All cables of a welding positioner end at one place, low in an upright steel plate, where the installer plugs in. This part closes the window there and holds the sockets.

Datum: the window's centre, seen from outside.

- Window: 146 × 96 mm, corner radius 10. M5 threads at (±83, ±55).
- A battery box begins 114 mm to the right.
- Four signal and power sockets: M25 thread with two flats, 23 mm across them. They go in from behind, with a 30 mm collar there and a nut 30 mm across flats in front.
- One welding socket: M24 thread with flats 22 mm apart, a 38 mm collar in front and a nut 36 mm across flats behind.
- One M6 earth stud, pressed in.
- Plugs are screwed or twisted on by hand; no socket may turn with them.
- Spatter and damp.
- 300 a year.

Everything behind the plate must pass the 146 × 96 mm window, so the sockets are grouped inside that. The four small ones form a square at 46 mm pitch, which leaves 11 mm between the corners of their nuts for a spanner. The welding socket sits to the left, away from them, with the earth stud below it.

Each socket hole has two flats, 0.3 mm wider than the thread's. The plate itself then takes the twist of a plug, and the nut only has to clamp.

The plate is 186 × 130 mm. It overlaps the window by 20 mm at the sides and 17 mm above and below, enough for the four screws, and stays 21 mm short of the battery box.

Flatted holes cost nothing extra on a laser, so it is cut from 3 mm DC01. The stud's hole is drilled for a true press fit. Tumbling takes off the edges, and zinc plating resists damp and gives the earth stud a conducting face.

The model, in FreeCAD:

```python
"""Connector plate."""

import FreeCAD as App
import Part
from FreeCAD import Vector

CLEAR = {3: 3.4, 4: 4.5, 5: 5.5, 6: 6.6, 8: 9, 10: 11, 12: 13.5}
PANEL, PANEL_T = (186, 130), 3
PANEL_SCREWS = [(sx * 83, sy * 55) for sx in (-1, 1) for sy in (-1, 1)]
POWER_SOCKETS, ENCODER_SOCKETS, SOCKET_M = [(2, 23), (2, -23)], [(48, 23), (48, -23)], 25
RETURN_SOCKET, RETURN_M, EARTH_STUD = (-47, 16), 24, (-47, -30)
SOCKET_FLAT, SOCKET_PLAY = 1, 0.3  # two flats on each socket's thread take the plug's torque


def bore(points, d, z0, z1):
    return [Part.makeCylinder(d / 2, abs(z1 - z0), Vector(x, y, min(z0, z1))) for x, y in points]


def flatted(m, play=0):
    """A socket's thread with its two flats."""
    width = m + play - 2 * SOCKET_FLAT
    thread = Part.makeCylinder((m + play) / 2, PANEL_T)
    return thread.common(Part.makeBox(width, 2 * m, PANEL_T, Vector(-width / 2, -m, 0)))


def panel():
    plate = Part.makeBox(*PANEL, PANEL_T, Vector(-PANEL[0] / 2, -PANEL[1] / 2, 0))
    corners = [e for e in plate.Edges if abs(e.CenterOfMass.z - PANEL_T / 2) < 1e-6]
    plate = plate.makeFillet(6, corners)
    holes = bore(PANEL_SCREWS, CLEAR[5], 0, PANEL_T)
    for points, m in ((POWER_SOCKETS + ENCODER_SOCKETS, SOCKET_M), ([RETURN_SOCKET], RETURN_M)):
        hole = flatted(m, SOCKET_PLAY)
        holes += [hole.translated(Vector(x, y, 0)) for x, y in points]
    holes += bore([EARTH_STUD], 6, 0, PANEL_T)
    return plate.cut(holes)


result = panel()
Part.show(result)
```
